- Links a rover's wheel arms to a gear inside the body, and leads their wires in.
- Datum: the rover's middle plane; distances outward, mm.
- Gear: 15 bore, from 13.7 to 29, cross-pinned (4 mm) at 24.7. Another shaft crosses the middle, 7.5 in radius.
- Bearings: 15 bore, at 29.5–36.5 and 95–102; the outer one needs a shoulder on its outer side.
- Stop lug: 15 bore, 40–48, pinned (4 mm) at 44.
- Arm hub: 17 bore, from 103.5 to 118, pressed on, with a 3 x 3 x 10 key at 112 to set its angle.
- Two leads of 2.5 mm come down from above between 48 and 60 and leave at the outer end. Swing: ±20°.
- Loads: 15 N·m from hub to gear; 105 N of wheel load at 170.
- Ten a year, in dusty air.

A shaft with a collar, a press seat and a bore is lathe work; slot, key seat and pin holes follow on the mill. I choose 420 stainless: it resists rust and is strong enough to be hollow.

The shaft runs from 13.6 to 118 mm, 6 mm clear of the crossing shaft. A 19 mm collar at 102 is the outer bearing's shoulder and, on its other face, the hub's stop. The head is knurled to 17.05 mm. Its last 3 mm are 16.95 mm, so the key enters its keyway before the knurl bites.

A 9 mm bore takes both leads and stops short of the lug's pin. They enter by a slot 13 x 7.5 mm, open upward only. This is the weakest place: as an open tube with a 3 mm wall it sees 3 × 15,000 / (29.6 × 9) = 169 MPa in shear, under the roughly 200 that soft 420 bears. A slot through both walls would split the tube.

Sharp slot edges would chafe the leads: at 20° of swing one edge would come to 7.5 × sin 10° = 1.3 mm from the middle, where two leads side by side reach 2.5 mm. So the slot's mouth has a 0.5 mm radius all round, and pushes the leads aside without cutting them. The edges inside, at the bore, get the same radius by hand, with a burr; the program leaves those plain.

The part in CadQuery (millimetres):

```python
"""Pivot shaft."""

from math import radians, tan
import cadquery as cq

SHAFT_D, SHAFT_HEAD, SHAFT_BORE, SHAFT_X, WIRE_SLOT = 15, 17, 9, (13.6, 118), (48.5, 61.5)
SLOT_EDGE = 0.5  # radius that spares the leads
PIVOT_BEARING = (15, 28, 7)
OUTER_BEARING_X = 95
SHAFT_COLLAR = 19
SHAFT_LEAD = 3
KEY = 3
KEY_L = 10
KEY_X = 112
KEY_SEAT = 1.8
GEAR_PIN_X = 24.7
CROSS_PIN = 4
LUG_X = 40
LUG = 8
HUB_X = (103.5, 110, 141)

HEAD_X = OUTER_BEARING_X + PIVOT_BEARING[2]


def make_pivot_shaft():
    """The key enters the hub before the knurl bites, and the hub stops on the collar.

    z = 0 is the shaft's inner end, 13.6 mm from the rover's middle plane; z runs outward, and +y is up.
    """
    (inner, outer), head, lead = SHAFT_X, SHAFT_HEAD + 0.05, SHAFT_HEAD - 0.05
    length = outer - inner
    bore_end = WIRE_SLOT[0] + 2 - inner
    shaft = (
        cq.Workplane("XZ")
        .polyline([
            (0, 0),
            (SHAFT_D / 2 - 0.6, 0),
            (SHAFT_D / 2, 0.6),
            (SHAFT_D / 2, HEAD_X - inner),
            (SHAFT_COLLAR / 2, HEAD_X - inner),
            (SHAFT_COLLAR / 2, HUB_X[0] - inner),
            (head / 2, HUB_X[0] - inner),
            (head / 2, length - SHAFT_LEAD - 0.3),
            (lead / 2, length - SHAFT_LEAD),
            (lead / 2, length - 0.6),
            (lead / 2 - 0.6, length),
            (SHAFT_BORE / 2 + 1, length),
            (SHAFT_BORE / 2, length - 1),
            (SHAFT_BORE / 2, bore_end),
            (0, bore_end - SHAFT_BORE / 2 * tan(radians(20))),
        ])
        .close()
        .revolve(360, (0, 0, 0), (0, 1, 0))
    )
    key_seat = (
        cq.Workplane("ZX", origin=(0, SHAFT_HEAD / 2 - KEY_SEAT, KEY_X - inner))
        .slot2D(KEY_L, KEY)
        .extrude(KEY)
    )
    wire_slot = (
        cq.Workplane("ZX", origin=(0, 0, sum(WIRE_SLOT) / 2 - inner))
        .slot2D(WIRE_SLOT[1] - WIRE_SLOT[0], 7.5)
        .extrude(SHAFT_D)
    )
    shaft = shaft.cut(key_seat).cut(wire_slot)
    # the slot's edges at the bore are rounded by hand, to the same radius
    shaft = (
        shaft.edges()
        .filter(lambda e: e.Center().y > (SHAFT_D + SHAFT_BORE) / 4 and e.Center().z < HEAD_X - inner)
        .fillet(SLOT_EDGE)
    )
    cross_pins = (
        cq.Workplane("ZX")
        .pushPoints([(GEAR_PIN_X - inner, 0), (LUG_X + LUG / 2 - inner, 0)])
        .circle(CROSS_PIN / 2)
        .extrude(SHAFT_D, both=True)
    )
    return shaft.cut(cross_pins)


result = make_pivot_shaft()
```
